Please design the panel that closes the back of a robotic mower's floating shell. Millimetres: x from the centre line, y behind the drive axle, z from the ground.

It fills the opening x ±84, z 77 to 187, with even 0.7 gaps, and lies flush with its neighbours. At z 155 the outer face runs in plan from about 439 at the centre to 417 at the edges. Ahead of it are flat faces with 4 mm holes, open from the front: the top cover's at ±58, y 413, z 176; the side skirts' at ±79, y 407.5, z 88; and those of a low shield that you carry, at ±52, y 415, z 86 and 126. The skirts' holes are slots, open toward the centre line. The skirts' faces lie between ribs 9.4 apart that reach 6 further back, and the shield's between ribs 10 apart that reach 5. The chassis reaches y 429 at z 155 and can come 5 closer.

Backing into a wall at 0.4 m/s with 12.2 kg means about 1 J. Sun and hose water. 40,000 a year.

Eight fixing points all face forward, which settles the mould: it opens along the mower's length, and every boss lies in that direction, so no slides are needed.

The panel is a 3 mm wall in ASA, which keeps its colour in the sun and matches a painted look without paint. At z 155 its inner face stands just short of y 436 at the centre, so the chassis has a little under 2 mm left after its 5 mm of movement.

Each boss is 7.2 mm across and reaches forward to its neighbour's face. A 2.8 mm pilot hole for a 3.5 mm screw is cored right down to the wall. That avoids the thick lump of a solid boss behind the visible face. The ring that is left is still about 2.5 mm thick at its foot, where 1.8 mm, or 60% of the wall, is the usual limit, so a faint sink mark can show. A fine grain in the mould, shared with the neighbouring panels, hides it.

The screws go in from the front, so none show outside. A bump on the shield enters through four bosses and leaves through the four at the corners, into the top cover and both skirts.

The part in build123d (millimetres):

```python
"""Tail panel."""

import math
from bisect import bisect
from functools import cache
from build123d import *

MEDIUM = (3.5, 2.8, 4.0, 7.2)
DRAFT = 1.0
WALL = 3.0
GAP = 0.7
RIM = [(0, -227, 118, 9, 9, 9, -130), (30, -226, 118, 9, 9, 9, -126), (60, -224, 118, 9, 9, 9, -121), (89, -219, 118, 9, 9, 9, -115),
       (117, -209, 121, 9, 9, 8, -108), (145, -195, 124, 9, 9, 8, -100), (171, -179, 127, 10, 10, 8, -92), (190, -166, 128, 11, 11, 8, -85),
       (203, -156, 129, 12, 11, 8, -80), (211, -146, 129, 11, 9, 8, -75), (216, -133, 130, 8, 6, 8, -69), (218, -114, 130, 5, 3, 7, -60),
       (219, -90, 131, 4, 3, 6, -48), (220, -60, 132, 4, 3, 6, -33), (220, -30, 133, 4, 3, 6, -16), (220, 0, 134, 4, 3, 6, 3),
       (220, 30, 135, 4, 3, 6, 24), (220, 60, 136, 4, 3, 6, 47), (219, 90, 138, 5, 3, 7, 72), (217, 118, 140, 8, 3, 8, 96),
       (213, 146, 142, 13, 3, 10, 120), (206, 178, 145, 18, 3, 12, 146), (196, 216, 149, 19, 3, 14, 175), (184, 256, 153, 19, 3, 16, 203),
       (170, 296, 157, 18, 3, 16, 230), (154, 334, 161, 17, 3, 16, 254), (133, 367, 165, 16, 3, 16, 274), (108, 396, 168, 15, 3, 15, 290),
       (83, 416, 170, 14, 3, 13, 303), (56, 429, 171, 14, 3, 11, 313), (28, 435, 172, 14, 3, 10, 322), (0, 437, 172, 14, 3, 10, 330)]
SEAM_STRIP = 8
SKIRT = [(17, -1, 89, -1, 84, -1, 79), (19, -1, 89, -1, 84, -1, 79), (20, 0, 90, -1, 85, 2, 80), (21, 1, 104, -5, 91, 9, 83), (22, 2, 119, -7, 98, 20, 87),
         (23, 3, 127, -6, 102, 28, 90), (24, 3, 134, -5, 105, 31, 92), (25, 3, 140, -5, 107, 27, 93), (26, 3, 145, -4, 108, 18, 93),
         (27, 2, 149, -4, 109, 9, 93), (28, 2, 151, -3, 109, 4, 92), (31, 2, 152, -3, 109, 1, 92)]
SKIRT_BELLY, SKIRT_FOOT = [(2.5, 0.25), (3, 0.5), (0.5, 0.75), (-6, 1)], 34  # out from the bulge's crease, share of the way down to the foot
TAIL_HALF, TAIL_TOP, TAIL_HEM = 84, 187, 77
SKIRT_SCREWS, TAIL_SCREW = [(177, 175, 132), (143, 315, 148), (97, 383, 156)], (58, 413, 176)  # tongue faces
BUMPER_SCREWS = [(106, -197, 108), (182, -155, 116)]
CORNER_SCREW = (79, 407.5, 88)
SHIELD_SCREWS = [(52, 415, 86), (52, 415, 126)]
UP = Vector(0, 0, 1)


def slope(degrees):
    return math.tan(math.radians(degrees))


def pairs(places):
    """Each place and its mirror image."""
    return [(side * p[0], *p[1:]) for p in places for side in (1, -1)]


def both(half):
    """A whole outline from its +x half."""
    return [*half, *((-p[0], *p[1:]) for p in reversed(half))]


def outline(corners, grow=0.0, plane=Plane.XY):
    """A face from corners (x, y, radius), moved out all round by grow."""
    if sum(a[0] * b[1] - b[0] * a[1] for a, b in zip(corners, [*corners[1:], corners[0]])) < 0:
        corners = corners[::-1]
    points, runs = [Vector(c[0], c[1]) for c in corners], []
    for k, corner in enumerate(corners):
        come, go = (points[k] - points[k - 1]).normalized(), (points[(k + 1) % len(points)] - points[k]).normalized()
        turn = math.atan2(come.cross(go).Z, come.dot(go))
        out = (come + go).normalized().cross(UP)
        tip = points[k] + out * (grow / math.cos(turn / 2))
        r = corner[2] + math.copysign(1, turn) * grow if corner[2:] and corner[2] else 0
        leg = max(r, 0) * abs(math.tan(turn / 2))
        runs.append((tip - come * leg, tip - out * math.copysign(r / math.cos(turn / 2) - r, turn), tip + go * leg) if leg > 0.01 else (tip,))
    edges = []
    for run, following in zip(runs, [*runs[1:], runs[0]]):
        edges += [*([Edge.make_three_point_arc(*run)] if run[1:] else []), Edge.make_line(run[-1], following[0])]
    return plane.location * Face(Wire(edges))


def prism(corners, start, end, grow=0.0, draft=0.0, plane=Plane.XY):
    """The outline drawn from start to end; a positive draft narrows it on the way."""
    if not draft:
        return Solid.extrude(outline(corners, grow, plane.offset(start)), plane.z_dir * (end - start))
    ends = ((start, grow), (end, grow - abs(end - start) * slope(draft)))
    return Solid.make_loft([outline(corners, g, plane.offset(z)).outer_wire() for z, g in ends], ruled=True)


def peg(at, d, length, way=UP, draft=DRAFT):
    """A round boss, pin or hole of diameter d at its start; a positive draft widens it on the way."""
    plane = Plane(at, z_dir=way)
    return Solid.make_cone(d / 2, d / 2 + length * slope(draft), length, plane) if draft else Solid.make_cylinder(d / 2, length, plane)


def pilot(at, screw, depth, way=UP):
    return peg(at, screw[1], depth, way, -0.6)


def eased(rows, at, keys=None):
    """The row at a place between the given rows, on smooth curves through them."""
    keys = keys or [r[0] for r in rows]
    k = min(max(bisect(keys, at) - 1, 0), len(rows) - 2)
    h, t = keys[k + 1] - keys[k], (at - keys[k]) / (keys[k + 1] - keys[k])
    near = [(max(i - 1, 0), min(i + 1, len(rows) - 1)) for i in (k, k + 1)]
    rates = [[(b - a) / (keys[j] - keys[i]) for a, b in zip(rows[i], rows[j])] for i, j in near]
    return [(1 + 2 * t) * (1 - t) ** 2 * a + t * (1 - t) ** 2 * h * p + t * t * (3 - 2 * t) * b + t * t * (t - 1) * h * q for a, b, p, q in zip(rows[k], rows[k + 1], *rates)]


def ramp(u, blend):
    return 0 if u < -blend else u if u > blend else (u + blend) ** 2 / (4 * blend)


FRONT_VIEW = Plane.XZ


def rim_at(k):
    """The rim's row at place k, and the way square out from it."""
    rows = [(-RIM[1][0], *RIM[1][1:6], 2 * RIM[0][6] - RIM[1][6]), *RIM, (-RIM[-2][0], *RIM[-2][1:6], 2 * RIM[-1][6] - RIM[-2][6])]
    row, before, after = (eased(rows, k + d, range(-1, len(RIM) + 1)) for d in (0, -0.3, 0.3))
    return row, Vector(after[1] - before[1], before[0] - after[0]).normalized()


def wall_inset(row, z):
    """How far the leaning side wall stands inside the rim at height z."""
    _, _, seam, lean, tuck, _, _ = row
    return (z - seam) * slope(tuck) + ramp(z - seam - SEAM_STRIP, 4) * (slope(lean) - slope(tuck))


def hollowed(outer, room):
    """The wall between a body and its room, which both stand on one flat foot. Not used here, as lower is set."""
    feet = [body.faces().sort_by(Axis.Z)[0] for body in (outer, room)]
    walls = [f for body, foot in zip((outer, room), feet) for f in body.faces() if not f.is_same(foot)]
    return Solid(Shell([*walls, Face(feet[0].outer_wire(), [feet[1].outer_wire()])]))


def band(places, profile, depth, smooth=1):
    """A lower body, ruled between its crease lines, and smooth through the last few. profile gives (out from the rim, z) of each line from the top down; the places run out from the centre line."""
    rails = []
    for k in places:
        row, square = rim_at(k)
        points = [Vector(*p) for p in profile(k, row)]
        inward = [(b - a).normalized().cross(UP) for a, b in zip(points, points[1:])]
        shifts = [Vector(1 / inward[0].X, 0), *((a + b) / (1 + a.dot(b)) for a, b in zip(inward, inward[1:])), Vector(1 / inward[-1].X, 0)]
        points = [p + s * depth for p, s in zip(points, shifts)]
        rails.append([Vector(*row[:2]) + square * p.X + UP * p.Y for p in points])
    wires = []
    for half in zip(*rails):
        line = [*(Vector(-p.X, p.Y, p.Z) for p in half[:0:-1]), *half]
        crease = Edge.make_spline(line, parameters=list(range(len(line))))
        wires.append(Wire([crease, Edge.make_line(line[-1], line[0])]))
    faces = [*Shell.make_loft(wires[:-smooth], ruled=True).faces(), *Shell.make_loft(wires[-smooth - 1:]).faces()]
    return Solid(Shell([*faces, Face(wires[0]), Face(wires[-1])]))


@cache
def skirt_body(depth=0.0):
    def profile(k, row):
        _, *creases = eased(SKIRT, k)
        knee = row[2] + SEAM_STRIP
        belly = [(creases[4] + out, creases[5] + share * (SKIRT_FOOT - creases[5])) for out, share in SKIRT_BELLY]
        return [(-wall_inset(row, 200), 200), (-SEAM_STRIP * slope(row[4]), knee), *zip(creases[::2], creases[1::2]), *belly]

    return band([len(RIM) - 1 - i / 2 for i in range(29 if depth else 27)], profile, depth, len(SKIRT_BELLY))


def tongues():
    """Each screw that holds a lower panel: its place on the top cover's tongue, and the way out."""
    return [*((Vector(p), Vector(math.copysign(1, p[0]), 0, 0)) for p in pairs(SKIRT_SCREWS)), *((Vector(p), Vector(0, math.copysign(1, p[1]), 0)) for p in pairs([TAIL_SCREW, *BUMPER_SCREWS]))]


def panel_room(body, screws):
    """The room behind a lower panel, less its screw bosses, which are cored down to the wall."""
    with BuildPart() as room:
        add(body)
        add([peg(at, MEDIUM[3], 34, way) - pilot(at, MEDIUM, 34, way) for at, way in screws], mode=Mode.SUBTRACT)
    return room.part


def corner_screws():
    return [(Vector(p), Vector(0, 1, 0)) for p in pairs([CORNER_SCREW])]


def shield_screws():
    return [(Vector(p), Vector(0, 1, 0)) for p in pairs(SHIELD_SCREWS)]


def tail_panel_form():
    edge = prism(both([(TAIL_HALF, TAIL_HEM, 0), (TAIL_HALF, TAIL_TOP, 5)]), -460, -390, -GAP / 2, plane=FRONT_VIEW)
    return skirt_body(), panel_room(skirt_body(WALL), [t for t in tongues() if t[1].Y > 0] + shield_screws() + corner_screws()), edge


form = tail_panel_form()
lower = True

outer, room, edge = form
with BuildPart() as panel:
    add(edge - room if lower else hollowed(outer, room))
    add(outer if lower else edge, mode=Mode.INTERSECT)

result = panel.part
```
